In a three-stage planetary drive for a prosthetic hand, this part collects the motion of three planets and passes it to the sun gear of the next stage. The same part serves the first two stages.
- Three planet pins, 2 mm in diameter, stand at 120° on a 5.4 mm radius and must be held square.
- The next sun has a 3.03 mm stub on the axis, on the side away from the planets.
- Stages repeat every 4.2 mm. The planets take 2.4 mm of that, and the teeth of the sun between them 2.6 mm.
- The surrounding ring gear has a bore of 16.3 mm.
- Highest torque: 0.26 N m for 30 ms at a reversal.
- 2,400 are needed a year.

A flat disc does the whole job, so it is laser-cut from C45 sheet. The pin holes and the centre hole are then reamed in one jig, because their spacing decides how evenly the planets share the load.

Of the 1.8 mm left in each stage, the disc takes 1.5 mm and leaves the planets 0.3 mm of running play. The sun's longer teeth keep only 4.2 - 2.6 - 1.5 = 0.1 mm from the next disc, so the disc must not be made thicker. Its 14.8 mm diameter clears the ring gear by 0.75 mm all round and leaves 1 mm of steel outside each pin.

Pins and sun are pressed in: holes of 1.98 mm for the pins, and 3 mm for the 3.03 mm stub. The pins carry only 0.26 / (3 × 0.0054) = 16 N each, 2 mm from the disc's middle. That presses the holes with about 5 MPa, and their edges with some 45 MPa more from the tilt, so the disc needs no hardening.

CAD program (CadQuery, mm):

```python
"""Carrier."""

from math import cos, radians, sin
import cadquery as cq

PRESS = 0.02


def polar(radius, angle, centre=(0, 0)):
    return centre[0] + radius * cos(radians(angle)), centre[1] + radius * sin(radians(angle))


SUN_GEAR = (0.3, 16, 0.15)
PLANET_GEAR = (0.3, 20, -0.15)


def centres(a, b):
    return a[0] * (a[1] + b[1]) / 2


DOWEL = 2
DOWEL_HOLE = DOWEL - PRESS
CARRIER_D = 14.8
CARRIER_T = 1.5
SUN_STUB = 3
PLANET_PINS = [polar(centres(SUN_GEAR, PLANET_GEAR), a) for a in (60, 180, 300)]

result = (
    cq.Workplane("XY")
    .circle(CARRIER_D / 2)
    .circle(SUN_STUB / 2)
    .pushPoints(PLANET_PINS)
    .circle(DOWEL_HOLE / 2)
    .extrude(CARRIER_T)
)
```
